We need the stub axle that carries a track roller on the side of a pallet truck's drive frame. The lifting fork frame runs up and down on four of these rollers. Datum is the outer face of the frame's side plate, which is 7.94 mm thick with a 20 mm hole; both sides can be reached.

The roller has a 20 mm bore, is 20.6 mm wide and 52 mm across. Its rails cover the space from 6.7 to 32 mm out, and it must not rub on the plate. At 32 mm a steel cheek slides past. A plastic pad bears on it: 3.2 mm thick, with an 8 mm spigot 9 mm long. The pad sits on the stub's end over 1 mm shims, normally two.

The roller pushes with up to 5 kN, fore or aft. Use is indoors and dry. We build 1,200 a year.

The stub is a short cantilever. With a 2.5 mm collar to hold the roller off the plate, the roller reaches from 2.5 to 23.1 mm out. The rails meet it from 6.7 mm on, so its push is centred 14.9 mm out. The moment at the plate is 5 kN × 14.9 mm = 75 N m, which on the 19.96 mm shank gives 95 MPa. 42CrMo4 carries that easily.

Everything but a socket for a key is round, so it is turned from bar. The 30 mm collar seats on the plate, and an M20 × 1.5 thread behind takes a thin nut. The thread starts 1.5 mm inside the plate, so the nut clamps the plate and not the shank. Nothing would surely hold a stub that is round all over while the nut is tightened: the collar's friction on the plate only about equals the drag of the thread. So the threaded end has a hexagon socket, 10 mm across flats and 8 mm deep, and a key holds the stub from inside the frame. The socket is broached in a 10.2 mm hole, which is drilled 10 mm deep to leave room for the chips. The drill's point ends level with the plate's inner face, so the shank stays solid within the plate.

The roller's seat is ground 0.012 mm oversize for a light press fit, so that the inner ring can't creep. A circlip groove follows at 23.1 mm. The stub ends at 26.5 mm: two shims and the pad then reach 31.7 mm, just short of the cheek. A blind 8 mm hole takes the pad's spigot. The steel is blackened, which leaves the fits alone.

CAD program (build123d, mm):

```python
"""Guide stub. From the side plate's outer face, z outward."""

from build123d import *

T8 = 7.94
PLAY = 0.04  # off the shank's diameter, so that it enters the plate's 20 mm hole
GRIP = 0.012  # on the diameter of the seat for the roller's inner ring, m5
GUIDE_SHOULDER = 2.5
GUIDE_END = 26.5
GUIDE_SPIGOT = 9
THREAD_END = -21
KEY, KEY_DEPTH = 10, 8  # hexagon socket in the threaded end: a key holds the stub while its nut is tightened
KEY_DRILL, KEY_DRILL_DEPTH = 10.2, 10  # drilled before the socket is broached, and deeper, for the chips
CIRCLIP = {  # DIN 471: groove, thickness, width, lug, plier hole, gap, grams
    8: (7.6, 0.8, 1.5, 3.2, 1.2, 1.8, 0.24), 10: (9.6, 1, 1.8, 3.3, 1.5, 2.4, 0.43), 12: (11.5, 1, 1.8, 3.3, 1.7, 3.3, 0.5), 14: (13.4, 1, 2.1, 3.5, 1.7, 3.3, 0.65),
    16: (15.2, 1, 2.2, 3.7, 1.7, 3.3, 0.76), 20: (19, 1.2, 2.6, 4, 2, 3.6, 1.3), 25: (23.9, 1.2, 3, 4.4, 2, 4.2, 1.84), 30: (28.6, 1.5, 3.5, 5, 2, 4.2, 3.16)}
BEARINGS = {6005: (25, 47, 12), 6204: (20, 47, 14), 6206: (30, 62, 16), "NJ205": (25, 52, 15), "NJ206": (30, 62, 16), "LR5204": (20, 52, 20.6)}


def outline(plane, corners):
    """A polygon; a corner's third number is its radius."""
    with BuildSketch(plane) as sketch:
        Polygon(*[c[:2] for c in corners], align=None)
        for corner in corners:
            if len(corner) > 2 and corner[2]:
                fillet(sketch.vertices().sort_by_distance((*corner[:2], 0))[0], corner[2])
    with BuildSketch(plane) as upright:
        add(sketch.sketch_local)
    return upright.sketch


def section(*corners):
    """The half section of a turned piece: (diameter, z) round its outline; a third number chamfers that corner."""
    spots, points = [Vector(c[0] / 2, c[1]) for c in corners], []
    for k, corner in enumerate(corners):
        ends = (spots[k - 1], spots[(k + 1) % len(spots)])
        points += [spots[k] + (end - spots[k]).normalized() * corner[2] for end in ends] if len(corner) > 2 else [spots[k]]
    return outline(Plane.XZ, [(p.X, p.Y) for p in points])


def groove(size, z, d=None):
    """The corners of a DIN 471 groove from z up, for a section that runs up the outside."""
    floor, thickness, *_ = CIRCLIP[size]
    return [(d or size, z), (floor, z), (floor, z + thickness + 0.1), (d or size, z + thickness + 0.1)]


def turned(*corners):
    with BuildPart() as piece:
        revolve(section(*corners), Axis.Z)
    return piece.part


GUIDE_CLIP = GUIDE_SHOULDER + BEARINGS["LR5204"][2]

seat = 20 + GRIP

blank = turned((0, THREAD_END + KEY_DRILL_DEPTH + 0.3 * KEY_DRILL), (KEY_DRILL, THREAD_END + KEY_DRILL_DEPTH), (KEY_DRILL, THREAD_END), (20, THREAD_END, 1),
               (20, -T8 + 1.5), (20 - PLAY, -T8 + 1.52), (20 - PLAY, 0), (30, 0), (30, GUIDE_SHOULDER), (seat, GUIDE_SHOULDER), *groove(20, GUIDE_CLIP, seat),
               (seat, GUIDE_END, 0.5), (8, GUIDE_END), (8, GUIDE_END - GUIDE_SPIGOT - 1), (0, GUIDE_END - GUIDE_SPIGOT - 3.4))

with BuildPart() as stub:
    add(blank)
    with BuildSketch(Plane.XY.offset(THREAD_END)):
        RegularPolygon(KEY / 2, 6, major_radius=False)
    extrude(amount=KEY_DEPTH, mode=Mode.SUBTRACT)

result = stub.part
```
